Design the lever that spreads the two shoes of a small drum brake when a wire pulls it. Datum: the wheel's axle, x outward along the lever, heights from the mounting plate.

It turns on a fixed post of 11.94 mm diameter at x 26. The shoes lie on either side of it, 14 mm thick, with flat ends 16 mm apart from x 19 to x 35. The drum, 80 mm inside, turns round them. Its rim hangs 4.5 mm above the plate, and a fixed guard reaches out to x 53 with a slot 4.1 mm high. The drum's floor is at 16.5 mm. The 1.5 mm wire crosses at x 66, height 6 mm, square to the lever, and ends in a 7 mm nipple.

Parked, the wire pulls 165 N; a panicked hand may triple that. New linings need 3.2° of swing, worn ones up to 11°. Yearly need: 24.

The lever has to be thick inside the drum, thin under its rim and thick again at the wire. Bright bar of 16 x 14 mm is not a usual stock size, so I saw 53 mm from bright 16 mm square C45, mill it to 14 mm thick and then mill the middle down.

The inner end is the cam. Its flats fill the 16 mm between the shoes, and when it turns about the post, it pushes one shoe near x 19 and the other near x 35. Parked, 165 N on a 40 mm lever gives 6.6 N m, or about 410 N on each shoe. Steel stands that rubbing.

From x 35.5 to 62 only 3.5 mm of thickness remains, which passes the drum's rim with 1 mm to spare. The neck keeps its full 16 mm in the direction of the pull. Under a tripled pull it sees 15 N m, or about 101 MPa. The wire also pulls 4.25 mm above the neck's middle and twists it with 2.1 N m, which adds about 37 MPa of shear. Together that stays below 125 MPa, and C45 yields above 300.

The pivot is reamed to 12 mm, and a 2.5 mm cross hole passes the wire but stops the nipple. Through a plain hole the wire would run straight up to about 3.6° of swing, which suits new linings, but at 11° it would be bent over a sharp edge by at least 7° and fray. Both mouths are therefore rounded to a 1 mm radius, so that with worn linings the wire bends over a curve. They open to 4.5 mm, and the 7 mm nipple still has its seat.

The model, in build123d:

```python
"""Brake arm."""

from build123d import *

BRAKE_T = 14
ARM_W = 16
ARM_NECK = 3.5
WIRE_H = 6
ARM_X0, ARM_PIVOT, NECK_X0, NECK_X1, WIRE_X, ARM_X1 = 18, 26, 35.5, 62, 66, 71  # the neck passes under drum and guard
BRAKE_POST_D = 12
WIRE_WAY = 2.5
WIRE_MOUTH = 1  # radius; with worn linings the wire bends over it
UP = (Align.CENTER, Align.CENTER, Align.MIN)
CUT = Mode.SUBTRACT
Y = Vector(0, 1, 0)
Z = Vector(0, 0, 1)


def outline(points, plane=Plane.XY, radius=0):
    with BuildSketch(plane) as sketch:
        Polygon(*points, align=None)
        if radius:
            fillet(sketch.vertices(), radius)
    return sketch.sketch


def rod(at, along, d, length, mode=Mode.ADD):
    with Locations(Plane(at, z_dir=along)):
        Cylinder(d / 2, length, align=UP, mode=mode)


def hole(at, along, d, depth):
    rod(at, along, d, depth, CUT)


def slab(x0, x1, y0, y1, z0, z1, radius=0, mode=Mode.ADD):
    extrude(outline([(x0, y0), (x1, y0), (x1, y1), (x0, y1)], Plane.XY.offset(z0), radius), z1 - z0, dir=Z, mode=mode)


with BuildPart() as arm:
    slab(ARM_X0, ARM_X1, -ARM_W / 2, ARM_W / 2, 0, BRAKE_T)
    slab(NECK_X0, NECK_X1, -ARM_W, ARM_W, ARM_NECK, BRAKE_T, mode=CUT)
    hole((ARM_PIVOT, 0, 0), Z, BRAKE_POST_D, BRAKE_T)
    hole((WIRE_X, -ARM_W / 2, WIRE_H), Y, WIRE_WAY, ARM_W)
    fillet(arm.edges().filter_by(GeomType.CIRCLE).filter_by_position(Axis.X, NECK_X1, ARM_X1), WIRE_MOUTH)

result = arm.part
```
